The air cylinder of a vacuum gate valve needs a top closure that also brings in the closing air and ends the opening stroke. The datum is the housing's top face, on the cylinder axis.

- Housing: 150 mm outside, 125 mm bore, six M5 threads 12 mm deep on a 137 mm circle. A flat at the back lies 71.5 mm from the axis, parallel to the line through two opposite threads.
- The piston must stop with its top 15.5 mm below the datum. A nut 28 mm across its corners and the shaft's end stand up to 11.1 mm above the piston.
- The piston and its seal go in from the top, so the cylinder wall above the piston may have no holes.
- Air connections at the back: G1/8 for the supply, and M5 for a pilot tube to a valve below it, 11 mm to one side of the centre line.
- Air at 6.9 bar pushes the closure off with 0.69 × 12,272 = 8.5 kN. The rising piston can press on it with 8.3 kN.
- Below 65 °C. Yearly need: 60.

Since the cylinder wall may not be drilled above the piston, both upper air connections go into the cap. It is turned from 6061-T6, then drilled and hard anodised.

- **Plate:** 18 mm thick, which leaves 4.1 mm above and below the G1/8 thread. A flat continues the housing's. The G1/8 and M5 ports lie 11 mm either side of centre, and from each a 4 mm duct runs down to the spigot's end.
- **Spigot:** 124.9 mm across and 10 mm long, it centres the cap. Its groove holds a 3 mm cord in 2.35 mm of depth, a squeeze of 22%.
- **Stop boss:** 60 mm across, it reaches 15.5 mm down, 5.5 mm beyond the spigot. The raised piston therefore cannot cover the ducts. The boss bears 8,250 / 1,571 = 5.3 MPa.
- **Nut room:** 40 mm across and 14 mm deep, it clears the shaft's end by 2.9 mm.
- **Screws:** six M5 share the air load at 8.5 / 6 = 1.4 kN each. Their heads are sunk in 6 mm counterbores.

The part in FreeCAD (millimetres):

```python
"""Cap."""

import FreeCAD as App
import Part
from FreeCAD import Vector

EDGE, LEAD = 0.5, 1.5  # broken edges; lead-ins for seals
CLEAR = {3: 3.4, 4: 4.5, 5: 5.5, 8: 9, 10: 11}  # clearance holes
SINK = {5: (9.5, 6), 8: (15, 9)}  # counterbores: diameter and depth
BARREL_D = 150
ACTUATOR_H = 350
CAP_T = 18
HOUSING_H = ACTUATOR_H - CAP_T
CYLINDER_D = 125
STROKE = 76.5
CYLINDER_Z = 208
SMALL_GROOVE_W = 4.15
PAD_Y = 71.5
AIR_X = 11
DUCT_D, DUCT_Y, CAP_PORT_L = 4, 50, 10  # the upper ports lie in the cap, so that no seal passes a hole
AIR_THREAD = 9.73
CAP_PORTS = [(AIR_X, AIR_THREAD, 8.8), (-AIR_X, 5, 4.2)]  # place, thread and core hole
CAP_CIRCLE = 137
CAP_SPIGOT = 10
CAP_GROOVE_D = 120.3
CAP_BOSS_D = 60
NUT_ROOM_D, NUT_ROOM_H, SPIGOT_FIT = 40, 14, CYLINDER_D - 0.1
PISTON_T = 28
HUB_H = 4
PISTON_H = HUB_H + PISTON_T
CAP_REACH = HOUSING_H - CYLINDER_Z - STROKE - PISTON_H  # the cap's boss ends the stroke
UP, DOWN = Vector(0, 0, 1), Vector(0, 0, -1)


def rims(part, d):
    """The circular edges of one diameter, from the lowest to the highest."""
    found = [e for e in part.Edges if isinstance(e.Curve, Part.Circle) and abs(2 * e.Curve.Radius - d) < 0.001]
    return sorted(found, key=lambda e: e.CenterOfMass.z)


def ring(outer, inner, z, height):
    """A ring about the z axis, from z upward."""
    base = Vector(0, 0, z)
    return Part.makeCylinder(outer / 2, height, base).cut(Part.makeCylinder(inner / 2, height, base))


def counter_bore(part, place, direction, hole_d, depth, sink_d, sink_depth):
    """The part with a counterbored hole from place along direction."""
    part = part.cut(Part.makeCylinder(hole_d / 2, depth, place, direction))
    return part.cut(Part.makeCylinder(sink_d / 2, sink_depth, place, direction))


cap = Part.makeCylinder(BARREL_D / 2, CAP_T)
cap = cap.multiFuse([
    Part.makeCylinder(SPIGOT_FIT / 2, CAP_SPIGOT, Vector(0, 0, 0), DOWN),
    Part.makeCylinder(CAP_BOSS_D / 2, CAP_REACH, Vector(0, 0, 0), DOWN),
]).removeSplitter()
cap = cap.makeChamfer(LEAD, [rims(cap, BARREL_D)[-1]])
cap = cap.makeChamfer(EDGE, [rims(cap, SPIGOT_FIT)[0]])
cap = cap.cut(ring(BARREL_D, CAP_GROOVE_D, -(CAP_SPIGOT + SMALL_GROOVE_W) / 2, SMALL_GROOVE_W))
cap = cap.cut(Part.makeCylinder(NUT_ROOM_D / 2, NUT_ROOM_H, Vector(0, 0, -CAP_REACH)))
for i in range(6):
    place = App.Rotation(UP, i * 60).multVec(Vector(CAP_CIRCLE / 2, 0, CAP_T))
    cap = counter_bore(cap, place, DOWN, CLEAR[5], 2 * CAP_T, SINK[5][0], SINK[5][1])
cap = cap.cut(Part.makeBox(BARREL_D, BARREL_D, CAP_T, Vector(-BARREL_D / 2, PAD_Y, 0)))
for x, thread_d, core in CAP_PORTS:
    cap = counter_bore(cap, Vector(x, PAD_Y, CAP_T / 2), Vector(0, -1, 0),
                       core, PAD_Y - DUCT_Y + DUCT_D, thread_d, CAP_PORT_L)
    cap = cap.cut(Part.makeCylinder(DUCT_D / 2, CAP_T / 2 + CAP_SPIGOT, Vector(x, DUCT_Y, CAP_T / 2), DOWN))

result = cap.removeSplitter()
Part.show(result)
```
